Please design the top half of a small drone's hull, 3,000 a year. x is right, the nose is at -y, z is up from the floor.

It meets the lower half at z 222, on an outline 128 wide from y -102 to 100, plus a shoulder round each arm, 26.5 wide where it ends 95.5 out. Six 2 mm screws rise to z 226.5 at (±30, -86), (±46, -42), (±50, 40). Every 60° from +x a 17 wide arm leaves, up to z 235. Its hinge is 22.4 wide, reaches z 236.8 and ends 90 out.

At (0, -38) stands an antenna: flat 25.6 base, three screws at 7.5 radius, 22 mm sealing ring, central lead. Its receiver hangs at (0, 57): 31 x 35, top face z 240.5, shield up to z 244, screws at ±12, ±14. A 15 x 6 button sits at (0, -78), in a bonded trim band 97 wide from y -83 to 68.

Speed controllers below need air. Expect rain, knocks and -10 to 50 °C.

The shell covers and carries little, but radio must pass and people will knock it. I choose PC-ABS, injection moulded with a 1.6 mm wall. Everything narrows upward from z 222, so the mould parts there; the core forms the inside and the six arm mouths.

Shoulders flare out of the canopy over the hinges. Their tops are at z 238.6, which leaves 0.2 mm over a hinge after the wall.

The canopy slopes at the antenna, so I sink a flat seat to z 244.2, about 2 mm below the skin, with a 1.8 mm floor for the seal and screws. At the rear the canopy would fall below the receiver's shield, so a hump rises there to z 252.

Screws bite into 4.2 mm bosses with 1.6 mm cored holes. The band lies in a 0.55 mm recess. Twenty-six slots, 1.3 mm wide, along the sides and through the band let air out. They also let rain in, and some lie over the edge of the speed controllers' board. Nothing in the shell keeps that water off the board, or off the bare motor connectors along its edge. Closing the slots would cost the speed controllers their air, so I leave them open and ask the boards' designer for two things: an acrylic conformal coating, about 0.05 mm thick, on both faces of the boards below and over the connectors' soldered ends, with the plugs' contacts masked; and a heat-shrink sleeve over each bare connector, down to the board. Without both, the drone must not fly in rain.

CAD program (FreeCAD, mm):

```python
"""Upper shell."""

import math
import FreeCAD as App
import Part
from FreeCAD import Vector

PILOT, CLEAR = 1.6, 2.3  # cored holes for 2 mm thread-forming screws
BOSS = 4.2
WALL = 1.6
SEAM = 222
PLAN = [(0, 0), (0.25, 0.008), (0.47, 0.035), (0.63, 0.1), (0.8, 0.23), (0.94, 0.4),
        (1, 0.57), (0.95, 0.72), (0.78, 0.86), (0.52, 0.96), (0.26, 0.993), (0, 1)]
CANOPY = [(SEAM, -102, 100, 64, 75), (230, -93, 96, 61, 46), (237, -77, 87, 55, 31),
          (242.3, -60, 75, 45.5, 21), (246, -41, 60, 34, 13), (248.1, -21, 42, 21, 7), (249, -2, 23, 8, 3)]
HUMP_FRONT, HUMP_BACK, HUMP_HALF, HUMP_TOP, HUMP_FALL, HUMP_BLEND = 36, 78, 20.5, 252, 3.5, 2.5
SHOULDER = [(47, 24, 241.4, 13), (60, 17, 239, 9), (73, 14.1, 238.6, 7.5), (86, 13.3, 238.6, 7.5), (99, 13.2, 238.6, 7.5)]
SHOULDER_END, SHOULDER_LEAN = 95.5, 11
SHOULDER_STEPS = [68 + 4 * k for k in range(5)]
MOUTH_HALF = 9
MOUTH_TOP = 235.4
BAND_SINK = 0.55
BAND_OUTER = [(0, -84, 90), (24.5, -81, 5), (42, -22, 150), (49, 34, 12), (35, 68, 1)]
BAND_INNER = [(29.5, 65, 1), (42.5, 33, 8), (36, -21, 150), (21.5, -70.5, 3), (0, -73, 90)]
BUTTON_Y, BUTTON_SIZE = -78, (15, 6)
SIDE_VENTS = [(50.6 + 0.4 * k, -35 + 3 * k, length) for k, length in enumerate((4, 7, 9, 9, 8, 5))]  # x, y, length
BAND_VENTS = [(43.9 - 1.65 * k, 38 + 4 * k) for k in range(7)]
GROOVES = (2.4, -24, 16)  # x, from y, to y
HULL_SCREWS = [(s * x, y) for x, y in ((30, -86), (46, -42), (50, 40)) for s in (1, -1)]
RTK_Y = -38
RTK_SEAT = 244.2
RTK_BASE_D = 25.6
RTK_SCREWS = [(7.5 * math.cos(math.radians(a)), RTK_Y + 7.5 * math.sin(math.radians(a))) for a in (30, 150, 270)]
RECEIVER_Y, RECEIVER_Z = 57, 240.5
RECEIVER_SCREWS = [(x, RECEIVER_Y + y) for x in (-12, 12) for y in (-14, 14)]
ARMS = 6
UP = Vector(0, 0, 1)
FLAT = App.Placement()
ACROSS = App.Placement(Vector(0, 0, 0), App.Rotation(Vector(1, 1, 1), 120))  # x along y, y along z


def tan(degrees):
    return math.tan(math.radians(degrees))


def polar(r, degrees):
    return r * math.cos(math.radians(degrees)), r * math.sin(math.radians(degrees))


def sketch(points, z=0, at=FLAT):
    """A polygon at height z over a plane. A third number rounds that corner."""
    edges, ends = [], []
    for before, here, after in zip([points[-1], *points], points, [*points[1:], points[0]]):
        corner = Vector(*here[:2])
        if len(here) < 3:
            ends.append((corner, None, corner))
            continue
        a, b = ((Vector(*p[:2]) - corner).normalize() for p in (before, after))
        half = math.acos(a.dot(b)) / 2
        run = here[2] / math.tan(half)
        middle = corner + (a + b).normalize() * (here[2] / math.sin(half) - here[2])
        ends.append((corner + a * run, middle, corner + b * run))

    def place(p):
        return at.multVec(Vector(p.x, p.y, z))

    for (start, middle, end), following in zip(ends, [*ends[1:], ends[0]]):
        if middle is not None:
            edges.append(Part.Arc(place(start), place(middle), place(end)).toShape())
        if (following[0] - end).Length > 1e-6:
            edges.append(Part.LineSegment(place(end), place(following[0])).toShape())
    return Part.Wire(edges)


def prism(points, z, height):
    """A polygon extruded upward from height z."""
    return Part.Face(sketch(points, z)).extrude(Vector(0, 0, height))


def inset(points, distance):
    """The same polygon, drawn in all round."""
    turn = math.copysign(1, sum(a[0] * b[1] - a[1] * b[0] for a, b in zip(points, [*points[1:], points[0]])))
    result = []
    for before, here, after in zip([points[-1], *points], points, [*points[1:], points[0]]):
        a = (Vector(*here[:2]) - Vector(*before[:2])).normalize()
        b = (Vector(*after[:2]) - Vector(*here[:2])).normalize()
        shift = Vector(-a.y - b.y, a.x + b.x, 0) * (turn * distance / (1 + a.dot(b)))
        convex = math.copysign(1, a.cross(b).z * turn)
        result.append((here[0] + shift.x, here[1] + shift.y, *(max(r - convex * distance, 0.2) for r in here[2:])))
    return result


def rect(x0, x1, y0, y1, *radius):
    return [(x0, y0, *radius), (x1, y0, *radius), (x1, y1, *radius), (x0, y1, *radius)]


def both(half):
    """A polygon that is symmetric in x, from its right half."""
    return [*half, *((-p[0], *p[1:]) for p in half[::-1] if p[0])]


def peg(spot, d, z0, z1, draft=0):
    """A round boss or core pin: d across at z0, narrowing toward z1."""
    base, length = Vector(spot[0], spot[1], z0), z1 - z0
    if draft:
        return Part.makeCone(d / 2, d / 2 - length * tan(draft), length, base)
    return Part.makeCylinder(d / 2, length, base)


def block(x0, x1, y0, y1, z0, z1):
    return Part.makeBox(x1 - x0, y1 - y0, z1 - z0, Vector(x0, y0, z0))


def round_arms(shape):
    return [shape.rotated(Vector(0, 0, 0), UP, 360 / ARMS * k) for k in range(ARMS)]


def contour(z, nose, tail, half):
    """One level of the hull."""
    ring = [(half * u, nose + (tail - nose) * t) for u, t in PLAN]
    points = [Vector(x, y, z) for x, y in both(ring)]
    points = points[len(PLAN) - 1:] + points[:len(PLAN) - 1]
    curve = Part.BSplineCurve()
    curve.interpolate(Points=points, PeriodicFlag=True, Parameters=[float(k) for k in range(len(points) + 1)])
    return Part.Wire([curve.toShape()])


def skin(depth=0.0):
    """The canopy, depth under the outer face."""
    sections = []
    for z, nose, tail, half, slope in CANOPY:
        down, inward = polar(depth, slope) if z != SEAM else (0, depth * 1.05)
        sections.append(contour(z - down, nose + inward, tail - inward, half - inward))
    return Part.makeLoft(sections, True, False, False, 8)


def shoulder(depth=0.0):
    """The upper half of the shoulder that holds an arm's root."""
    sections = [sketch(both([(half - depth, SEAM), (half - depth - 1.2, top - depth, corner - depth)]), x, ACROSS)
                for x, half, top, corner in SHOULDER]
    beyond = block(-50, 50, -50, 50, 0, 50)
    beyond.Placement = App.Placement(Vector(SHOULDER_END - depth, 0, SEAM),
                                     App.Rotation(UP, Vector(1, 0, tan(SHOULDER_LEAN))))
    return Part.makeLoft(sections, True, False, False, 8).cut(beyond)


def hump(depth=0.0):
    """The housing of the satellite receiver at the back of the canopy."""
    top = rect(-HUMP_HALF, HUMP_HALF, HUMP_FRONT, HUMP_BACK, 7)
    roof = App.Placement(Vector(0, 0, HUMP_TOP + HUMP_FRONT * tan(HUMP_FALL) - depth),
                         App.Rotation(Vector(1, 0, 0), -HUMP_FALL))
    body = Part.makeLoft([sketch(inset(top, depth - 4), -17 + depth, roof), sketch(inset(top, depth), 0, roof)], True, True)
    highest = max(body.Faces, key=lambda f: f.CenterOfMass.z)
    return body.makeFillet(2.4 - depth, highest.Edges)


def hull(depth=0.0):
    """The upper half of the hull as one solid, depth under the outer face."""
    canopy, housing = skin(depth), hump(depth)
    body = canopy.fuse(housing)
    if not depth:
        # the edges where the housing meets the canopy lie on the surfaces of both
        blend = []
        for e in body.Edges:
            middle = Part.Vertex(e.valueAt((e.FirstParameter + e.LastParameter) / 2))
            if all(s.Shells[0].distToShape(middle)[0] < 0.01 for s in (canopy, housing)):
                blend.append(e)
        body = body.makeFillet(HUMP_BLEND, blend)
    return body.multiFuse(round_arms(shoulder(depth)))


def band_outline():
    return both(BAND_OUTER + BAND_INNER)


def button_outline(play=0.0):
    return inset(rect(-BUTTON_SIZE[0] / 2, BUTTON_SIZE[0] / 2, BUTTON_Y - BUTTON_SIZE[1] / 2, BUTTON_Y + BUTTON_SIZE[1] / 2, 2), -play)


def slots(spots, angle):
    """Vents through the canopy, on both sides."""
    result = []
    for x, y, length in spots:
        for s in (1, -1):
            slot = prism(rect(-length / 2, length / 2, -0.65, 0.65, 0.6), 0, 30)
            slot.Placement = App.Placement(Vector(s * x, y, SEAM + 3), App.Rotation(UP, s * angle))
            result.append(slot)
    return result


def upper_mouth():
    """The opening for an arm's root in the upper shoulder."""
    outline = both([(MOUTH_HALF + 0.4, SEAM - 10), (MOUTH_HALF - 0.1, MOUTH_TOP, 4.6)])
    return Part.Face(sketch(outline, 88, ACROSS)).extrude(Vector(11, 0, 0))


bosses = [peg(spot, BOSS, SEAM, 245, -0.7) for spot in HULL_SCREWS]
bosses += [peg(spot, BOSS, RECEIVER_Z, 255, -0.7) for spot in RECEIVER_SCREWS]
bosses.append(peg((0, RTK_Y), RTK_BASE_D + 3.4, RTK_SEAT - 1.8, 252, -2))
inside = bosses[0].multiFuse(bosses[1:]).common(hull(WALL / 2))

# for the band, the two grooves along the crest and those across the shoulders
seats = [prism(inset(band_outline(), -0.15), SEAM + 4, 30)]
for side in (1, -1):
    seats.append(prism(rect(side * GROOVES[0] - 0.6, side * GROOVES[0] + 0.6, *GROOVES[1:], 0.5), 240, 15))
for k in range(ARMS):  # the two side shoulders are the longer ones
    for x in SHOULDER_STEPS[2 if k % 3 else 0:]:
        step = block(x, x + 1, -8, 8, SHOULDER[2][2] - 0.35, 246)
        seats.append(step.rotated(Vector(0, 0, 0), UP, 360 / ARMS * k))
seats = seats[0].multiFuse(seats[1:]).cut(skin(BAND_SINK))

openings = round_arms(upper_mouth())
openings += slots(SIDE_VENTS, -30) + slots([(*spot, 4.2) for spot in BAND_VENTS], 15)
openings.append(prism(button_outline(0.25), SEAM + 4, 20))
openings += [peg(spot, PILOT, SEAM, SEAM + 5.2) for spot in HULL_SCREWS]
openings += [peg(spot, PILOT, RECEIVER_Z, RECEIVER_Z + 5.6) for spot in RECEIVER_SCREWS]
openings += [peg((0, RTK_Y), RTK_BASE_D + 0.8, RTK_SEAT, 255, -2), peg((0, RTK_Y), 5, 240, 250)]
openings += [peg(spot, CLEAR, 240, 250) for spot in RTK_SCREWS]
openings = openings[0].multiFuse(openings[1:])

# a plate under the seam, added and taken away again, leaves the underside as one flat face
plate = block(-150, 150, -150, 150, SEAM - 5, SEAM)
part = hull().fuse(plate).cut(plate)
part = part.cut(hull(WALL))
part = part.fuse(inside)
part = part.cut(seats)
part = part.cut(openings)

result = part
Part.show(result)
```
